- Needed: 5,000 a year.
- This is the turning plug of a stopcock for strong acids, caustic and pure water. It runs without grease and must seal 3.45 bar in both directions.
- Datum: the flow axis, z = 0, where it crosses the plug's axis.
- PFA barrel: bore 9 H7, 16 mm outside, end faces at z = ±6.5, 0.4 mm chamfers. Two opposite ports of 3.36 mm.
- Handle bar: 6.09 mm across, 38 mm long, axis at z = 15, pressed in and parallel to the flow when open. Fingers need 10 mm of it free at each end.
- Retaining ring: snaps on from below. Its lip has an 8.4 mm bore and a lower face at z = -8.5; it can spread by 0.4 mm on diameter and needs 0.25 mm of play.
- Loads: 0.68 N m of torque, a 50 N pull upwards.
- At least 5 l/min of water at 1 bar.

Dry sliding in these liquids points to PTFE. It can't be melt moulded, so the plug is turned from rod and its cross holes are milled.

The sealing length is 9.12 mm across, 0.12 mm over the bore, which gives about 2.6 MPa of contact. 0.68 N m shears its upper end at 4.6 MPa. A 3.2 mm flow hole passes 5 l/min at 10.4 m/s and leaves about 3.5 mm of wall beside each port when shut. Its mouths are countersunk to 4.2 mm so that they don't shave the ports.

The head is 14.8 mm across, so 11.6 mm of bar stays free at each end. It is 17 mm high, with 5.5 mm of material above and below the 6 mm bar hole. Both holes are parallel, so the bar shows the state.

Below the seal, an 8.3 mm groove takes the ring's lip. An 8.8 mm collar spreads the lip by its 0.4 mm, and its square top at z = -8.75 leaves the play. 30° cones lead in the collar and the seal.

The model, in CadQuery:

```python
"""Plug. Origin in the middle of the flow hole."""

from math import radians, tan
import cadquery as cq


def slope(length, angle):
    return length * tan(radians(angle))


LEAD_ANGLE = 30
CHAMFER = 0.4
ORIFICE = 3.2
PLUG_TIGHT = 0.12
BARREL_H = 13
BORE_D = 9
HEAD_D, HEAD_H, HEAD_R = 14.8, 17, 2
GROOVE_D, COLLAR_D, COLLAR_H = 8.3, 8.8, 1.5
SHOULDER_R, COUNTERSINK_D = 0.3, 4.2
BAR_HOLE = 6
BAR_Z = 15  # above the flow axis
RING_H = 3.6
END_PLAY = 0.15
PLUG_D = BORE_D + PLUG_TIGHT
COLLAR_LEAD = (COLLAR_D - GROOVE_D) / 2 / slope(1, LEAD_ANGLE)
PLUG_LEAD = (PLUG_D - GROOVE_D) / 2 / slope(1, LEAD_ANGLE)
SEAL_END = CHAMFER - BARREL_H / 2
HEAD_TOP = BARREL_H / 2 + HEAD_H
AXIS_Z = RING_H + END_PLAY + BARREL_H / 2

# From below: collar, ring groove, lead-in, sealing length, head
plug = (
    cq.Workplane("XZ")
    .polyline([
        (0, -AXIS_Z), (GROOVE_D / 2, -AXIS_Z), (COLLAR_D / 2, COLLAR_LEAD - AXIS_Z),
        (COLLAR_D / 2, COLLAR_H - AXIS_Z), (GROOVE_D / 2, COLLAR_H - AXIS_Z),
        (GROOVE_D / 2, SEAL_END - PLUG_LEAD), (PLUG_D / 2, SEAL_END), (PLUG_D / 2, BARREL_H / 2),
        (HEAD_D / 2, BARREL_H / 2), (HEAD_D / 2, HEAD_TOP), (0, HEAD_TOP),
    ])
    .close()
    .revolve(360, (0, 0), (0, 1))
)
plug = plug.faces(">Z").edges().fillet(HEAD_R)
shoulder = cq.selectors.BoxSelector(
    (-PLUG_D / 2 - 0.1, -PLUG_D / 2 - 0.1, BARREL_H / 2 - 0.1),
    (PLUG_D / 2 + 0.1, PLUG_D / 2 + 0.1, BARREL_H / 2 + 0.1),
    boundingbox=True,
)
plug = plug.edges(shoulder).fillet(SHOULDER_R)

# Flow hole and bar hole are parallel, so the bar shows the valve's state
holes = (
    cq.Workplane("YZ")
    .circle(ORIFICE / 2)
    .moveTo(0, BAR_Z)
    .circle(BAR_HOLE / 2)
    .extrude(HEAD_D, both=True)
)
plug = plug.cut(holes)

# Both mouths of the flow hole are countersunk, so that they ride over the ports without shaving
tip = (PLUG_D - COUNTERSINK_D) / 2
countersink = (
    cq.Workplane("XZ")
    .polyline([(tip, 0), (tip + COUNTERSINK_D, 0), (tip + COUNTERSINK_D, COUNTERSINK_D)])
    .close()
    .revolve(360, (0, 0), (1, 0))
)
plug = plug.cut(countersink).cut(countersink.mirror("YZ"))

result = plug
```
